Job: close the rear of a welded box leg and let the machine's leads pass through it. The leg carries one end of a travelling bridge.

The plate sits between two flanks 200 mm apart, on a foot plate, and under a head plate 693.5 higher. A flat band of cables and hoses, 83 wide and up to 14 thick, enters from behind about 80 above the foot. It climbs inside the leg and leaves about 590 up. The middle of the band lies 15 mm to one side of the leg's middle. Openings get a rubber edge 2 mm thick.

When the carriage brakes, this face takes about 1 kN sideways. There are two legs to a machine. Only one has leads, but I want a single part.

I make it a flat plate, 200 x 693.5 x 8 mm, laser-cut from S235 for welding into the leg.

Two windows pass the leads, centred 80.5 and 590.5 mm above the foot. The band reaches 41.5 + 15 = 56.5 mm from the middle, and the rubber edge needs 2 more. A window 120 mm wide just holds it, and being centred it suits a left or a right leg. The height of 100 mm lets thick leads turn from level to upright. Corners have a 20 mm radius.

Beside each window 40 mm of plate remains on either side. Sideways load bends these strips: 0.5 kN each over half the window's height is 25 Nm, or 12 MPa. The leg without leads keeps its windows, which costs nothing in strength that matters.

CAD program (FreeCAD, mm):

```python
"""Leg back, drawn lying down: y runs up from the foot plate, z from the outer face into the leg.

SIDE_TOP, LEG_TOP and LEG_WINDOW_Z are heights over the floor; the foot plate's top lies at LEG_LOW.
"""

import FreeCAD as App
import Part
from FreeCAD import Vector

CABLE_WINDOW = (120, 100, 20)
SIDE_TOP = 730
GUIDE_35_TOP = 55
BED = 6
Y_BAR = (50, 44)
Y_SEAT = SIDE_TOP + BED + Y_BAR[1]
SADDLE_T = 24.5
SADDLE_Z = Y_SEAT + GUIDE_35_TOP
SADDLE_TOP = SADDLE_Z + SADDLE_T
LEG_W = 220
LEG_TOP = 1573
LEG_SIDE_T = 10
LEG_WRAP_T = 8
LEG_PLATE_T = 20
LEG_LOW = SADDLE_TOP + LEG_PLATE_T
LEG_WINDOW_Z = (960, 1470)  # cable ways


def window(w, h, r, place, deep):
    block = Part.makeBox(w, h, 2 * deep, place - Vector(w / 2, h / 2, deep))
    corners = [e for e in block.Edges if e.BoundBox.ZLength > deep]
    return block.makeFillet(r, corners)


width = LEG_W - 2 * LEG_SIDE_T
back = Part.makeBox(width, LEG_TOP - LEG_LOW, LEG_WRAP_T, Vector(-width / 2, 0, 0))
for z in LEG_WINDOW_Z:
    back = back.cut(window(*CABLE_WINDOW, Vector(0, z - LEG_LOW, 0), LEG_WRAP_T))

result = back
Part.show(result)
```
